A rocker that swings one finger of a gripper. Distances are from its pivot.
- Pivot: a steel shoulder, 3 mm diameter, between two lugs 7 mm apart.
- Drive: a link 2.4 mm thick, on a 2 mm headed pin with a clip, 16 mm inward from the pivot. The link pulls the pin upward through 64° of swing.
- Output: a 0.3 mm spring wire leaves at 22 mm outward, in line with the pivot and the pin. It is bonded in and must not work loose.
- With the wire end raised 33° above level, nothing may reach lower than 12 mm below the pivot, where a fixed ring lies.
- Load: the wire asks only 0.02 N at its far end, but a person may push the lever's outer end with 20 N in any direction.
- Runs dry and unsealed, indoors. 400 a year.

The wire hardly loads this lever, so the 20 N push sizes it. Sintered PA12 needs no mould for 400 a year and runs dry on steel.

The body is 6.6 mm wide, leaving 0.2 mm each side between the lugs. A round hub of 7 mm radius tapers to a 2.6 mm radius at the link pin. There a slot 2.8 mm wide makes a fork, with 1.9 mm cheeks and 0.2 mm of play each side of the link.

The arm is round, 4.6 mm across, and flares into the hub from 11 mm out. The push gives 20 × 11 / 9.6 = 23 MPa at that point, about half of what PA12 bears.

Sintered holes come out rough, so the pivot is reamed to 3.1 mm to run freely. The pin holes are drilled to 2.05 mm, a close fit but still a loose one: the pin may turn in the fork as well as in the link, which does no harm under so light a load. A 0.6 mm socket, 8 mm deep, gives the wire a long glue joint. Sintering would leave so fine a hole closed with caked powder, so it is drilled afterwards, in short pecks.

CAD program (CadQuery, mm):

```python
"""Lever."""

import math
import cadquery as cq

PIN_SEAT = 2.05
SLOT_W = 7
PIVOT_RUNNING = 3.1
SIDE_PLAY = 0.2
LEVER_W = SLOT_W - 2 * SIDE_PLAY
HUB_R = 7
ARM_L = 22
ARM_D = 4.6
CRANK, EYE_R, FORK_ROOT = 16, 2.6, 9
SOCKET_D, SOCKET_L = 0.6, 8
LINK_T = 2.4
FORK_W = LINK_T + 2 * SIDE_PLAY

taper = math.asin((HUB_R - EYE_R) / CRANK)
sin_t, cos_t = math.sin(taper), math.cos(taper)

flare_r, flare_angle, tip_r = 9, math.radians(48), 0.8
flare_x = ARM_L / 2 - flare_r * math.sin(flare_angle)
flare_y = ARM_D / 2 + flare_r * (1 - math.cos(flare_angle))
arm = (
    cq.Workplane("XY")
    .moveTo(2, 0)
    .lineTo(ARM_L, 0)
    .lineTo(ARM_L, ARM_D / 2 - tip_r)
    .tangentArcPoint((-tip_r, tip_r))
    .lineTo(ARM_L / 2, ARM_D / 2)
    .tangentArcPoint((flare_x, flare_y), relative=False)
    .lineTo(2, flare_y)
    .close()
    .revolve(360, (0, 0, 0), (1, 0, 0))
    .intersect(cq.Workplane("XY").box(3 * ARM_L, LEVER_W - 1.6, ARM_L))
)

part = (
    cq.Workplane("XZ", origin=(0, LEVER_W / 2, 0))
    .moveTo(-HUB_R * sin_t, -HUB_R * cos_t)
    .threePointArc((HUB_R, 0), (-HUB_R * sin_t, HUB_R * cos_t))
    .lineTo(-CRANK - EYE_R * sin_t, EYE_R * cos_t)
    .threePointArc((-CRANK - EYE_R, 0), (-CRANK - EYE_R * sin_t, -EYE_R * cos_t))
    .close()
    .extrude(LEVER_W)
    .faces("|Y")
    .edges()
    .fillet(0.7)
    .union(arm)
)

fork = cq.Workplane("XY").box(CRANK, FORK_W, 2 * HUB_R).translate((-FORK_ROOT - CRANK / 2, 0, 0))
pins = (
    cq.Workplane("XZ", origin=(0, LEVER_W, 0))
    .circle(PIVOT_RUNNING / 2)
    .moveTo(-CRANK, 0)
    .circle(PIN_SEAT / 2)
    .extrude(2 * LEVER_W)
)
socket = cq.Workplane("YZ", origin=(ARM_L, 0, 0)).circle(SOCKET_D / 2).extrude(-SOCKET_L)

result = part.cut(fork).cut(pins).cut(socket)
```
